Inside a fuse, four silver ribbons arrive at each end of a ceramic core and need a terminal there. The core's end is the datum: it is ground to 23.8 mm across over 10.5 mm, has a 0.8 mm chamfer, and the terminal is cemented on it. The ribbons, 1.8 x 0.08 mm, come in tangentially at 25 mm across and are welded on between about 6 and 10 mm from the core's end. A flat copper ring with a 16 mm hole is welded to the terminal's end face.

A 14 mm tube passes through the middle with at least 1 mm all round. The current is 40 A in continuous service, 10 A from each ribbon, at about 150 °C. With two in each fuse, 60,000 are needed a year.

A shallow cup does all of this: its side takes the ribbons and its floor takes the ring. It is copper 0.5 mm thick, blanked, drawn once, pierced and silver-plated.

The outside is 25 mm, level with the incoming ribbons, so they lie flat for welding. The inside is then 24 mm, which leaves 0.1 mm all round for cement on the 23.8 mm seat. The cup is 10.5 mm long overall and covers 10 mm of the core, enough for the welds while its rim stays off the end of the ground seat.

The wall's section is π × 24.5 × 0.5 = 38 mm², so 40 A makes about 1 A/mm². A 16 mm hole, pierced after drawing so that it stays round, gives the 14 mm tube its 1 mm. The outer corner has a 1.5 mm radius, three times the thickness, for an easy draw.

The model, in OpenSCAD:

```openscad
// Core shell. Its outer end face is at z = 0 and it opens downward;
// the core's end meets the inside of the floor, at z = -SHELL_T.

$fn = 96;

SHELL_D = 25;
SHELL_L = 10.5;
SHELL_T = 0.5;
SHELL_HOLE = 16;
SHELL_R = 3 * SHELL_T;  // outer corner radius

function arc(centre, r, from, to, steps = $fn / 4) =
    [for (i = [0:steps])
        let (a = from + (to - from) * i / steps)
        centre + r * [cos(a), sin(a)]];

// A round shell of even thickness inside the given outer face.
module drawn(d, length, radius, thickness, hole) {
    corner = [d / 2 - radius, -radius];

    rotate_extrude()
        polygon(concat(
            [[hole / 2, 0]],
            arc(corner, radius, 90, 0),
            [[d / 2, -length], [d / 2 - thickness, -length]],
            arc(corner, radius - thickness, 0, 90),
            [[hole / 2, -thickness]]
        ));
}

drawn(SHELL_D, SHELL_L, SHELL_R, SHELL_T, SHELL_HOLE);
```
